This gear drives the leaf roller of a pool skimmer. The roller sits on a removable basket, so its gear rolls into mesh each time the basket is pushed home.

Requirements, with lengths from the motor shaft's tip:
- Shaft: 4 mm, D-shaped, 3.5 over the flat, which is 8 mm long. The gear must hold on it without a screw, as nothing may stand out beyond the tip.
- A seal housing begins 8.5 mm from the tip.
- Mating gear: module 1.5, 17 teeth, 20°, 6 mm wide, its middle 4 mm from the tip. It can shift by 1.2 mm either way along the axis.
- Centre distance 25.8 mm, ratio 1:1.
- 0.1 N m at 60 rpm, 0.2 N m in a jam.
- Splashed with chlorinated water, no grease; 20,000 a year.

The ratio fixes module 1.5 and 17 teeth. Their pitch circles need 25.5 mm, so the given 25.8 leaves 0.3 mm of room, and thinning the teeth for 0.2 mm of backlash helps them find mesh when the basket comes home.

In a jam the force round the pitch circle is 0.2 / 0.01275 = 16 N. On 6 mm of face that makes 16 / (6 x 1.5 x 0.3) = 6 MPa at the root, little for acetal, which also runs without grease. It is injection moulded.

The gear is 8 mm wide, the whole length of the flat and 1 mm more than its mate on each side, so nearly all of the mate's shift stays on the teeth.

The D-shaped bore is 0.08 mm tight on the shaft: the flat carries the torque and the press holds the gear endways. A 45° chamfer, 0.9 mm deep, leads the shaft in. At 0.5 mm deep it would lead in only the round of the shaft: it would end 0.34 mm short of the bore's flat and leave a square edge there, which the shaft's flat overlaps by 0.04 mm and would shave. At 0.9 mm it bevels this edge too. Both faces are cored to a 2.4 mm web between hub and rim, so that the walls cool evenly and the teeth stay round.

CAD program (CadQuery, mm):

```python
"""Pinion. Pressed on the gear motor's D shaft, 0.08 tight.

z runs along the shaft towards the motor: the shaft's tip is at z = -8.5, and the seal housing begins at z = 0.
"""

import math
import cadquery as cq

GAP = 0.3  # from the root circle out to the ends of the arc between two teeth
MODULE, TEETH, BACKLASH = 1.5, 17, 0.2
PINION_X = (131.5, 139.5)
GEAR_RIM_R = 7.8
DRIVE_X = 140
MOTOR_SHAFT = (4, 20, 3.5, 8)  # D shaft: diameter, length, over the flat, flat's length


def turned(points):
    """A polygon of (radius, z) points revolved about z."""
    return cq.Workplane("XZ").polyline(points).close().revolve(360, (0, 0), (0, 1))


def d_bore(d, flat, z0, z1):
    """A shaft's D section, with its flat towards +y."""
    y = flat - d / 2
    x = math.sqrt((d / 2) ** 2 - y**2)
    return (
        cq.Workplane("XY", origin=(0, 0, z0))
        .moveTo(-x, y)
        .threePointArc((0, -d / 2), (x, y))
        .close()
        .extrude(z1 - z0)
    )


def gear_outline(z):
    """Involute teeth of 20 degrees, the first along x."""
    pitch, angle = MODULE * TEETH / 2, math.radians(20)
    base, root, tip = pitch * math.cos(angle), pitch - 1.25 * MODULE, pitch + MODULE

    def polar(r, a):
        return (r * math.cos(a), r * math.sin(a))

    def flank(tooth, side, r):
        roll = math.acos(min(base / r, 1))
        half = (math.pi * MODULE - BACKLASH) / 4 / pitch + math.tan(angle) - angle - math.tan(roll) + roll
        return polar(r, 2 * math.pi * tooth / TEETH + side * half)

    radii = [base + (tip - base) * (k / 4) ** 2 for k in range(5)]
    outline = cq.Workplane("XY", origin=(0, 0, z)).moveTo(*flank(0, -1, root + GAP))
    for k in range(TEETH):
        gap = polar(root, 2 * math.pi * (k + 0.5) / TEETH)
        outline = (
            outline.lineTo(*flank(k, -1, base))
            .spline([flank(k, -1, r) for r in radii[1:]], includeCurrent=True)
            .lineTo(*flank(k, 1, tip))
            .spline([flank(k, 1, r) for r in radii[-2::-1]], includeCurrent=True)
            .lineTo(*flank(k, 1, root + GAP))
            .threePointArc(gap, flank(k + 1, -1, root + GAP))
        )
    return outline.close()


(z0, z1), (d, _, flat, _) = (x - DRIVE_X for x in PINION_X), MOTOR_SHAFT
pinion = gear_outline(z0).extrude(z1 - z0)

# Rings on both faces, which leave a web in the middle.
hub, middle = d / 2 + 2.5, (z0 + z1) / 2
for face, way in ((z0, -1.2), (z1, 1.2)):
    pinion = pinion.cut(
        turned([(hub, face), (GEAR_RIM_R, face), (GEAR_RIM_R - 0.1, middle + way), (hub + 0.1, middle + way)])
    )

pinion = pinion.cut(d_bore(d - 0.08, flat - 0.08, z0, z1))

# the chamfer is deep enough to bevel the edge of the bore's flat too
tip_r = (d - 1.2) / 2
pinion = pinion.cut(turned([(0, z1), (tip_r + 0.9, z1), (tip_r, z1 - 0.9), (0, z1 - 0.9)]))

result = pinion
```
